- Two of these hold a battery box to the back of a desk bin.
- Datum: the rear wall's outer face at desk level, mid-width.
- Wall: flat MDF, 90 mm wide. Keep off the floor's joint, which ends at 6.1 mm above the desk.
- Box: flat ABS face, 68 mm wide and 64 mm high, standing on the desk, 2 mm behind the wall.
- The desk carries the box in use. When the bin is lifted by its walls, the box and cells, 128 g, hang from these parts.
- The box is slid along the bench against the wall; there is no access for tools behind it.
- Dry rooms. 2,000 a year.

Screws would need access behind the box, so adhesive has to do it. Double-sided foam tape bridges the 2 mm gap and takes up small errors of flatness between MDF and ABS, which a thin film would not.

Each piece is 50 x 20 x 2 mm. Two fit one above the other on the 64 mm face, clear of the floor's joint and inside the box's outline. Together they give 2,000 mm². With the bin lifted, 128 g hangs from them: 1.3 N / 2,000 mm² = 0.6 kPa in shear, a light load for foam tape.

A steel-rule die cuts the plain rectangles from roll stock with their liners on, ready to stick.

CAD program (CadQuery, mm):

```python
"""Battery tape, one piece, drawn flat: z = 0 is the face on the wall, +z points to the box, and x runs along the wall's width.
The origin is the middle of the face on the wall. It sits at mid-width, 17 mm above the desk for the lower piece and 47 mm for the upper."""

import cadquery as cq

TAPE_L = 50
TAPE_W = 20
TAPE_T = 2

tape = cq.Workplane("XY").box(TAPE_L, TAPE_W, TAPE_T, centered=(True, True, False))

result = tape
```
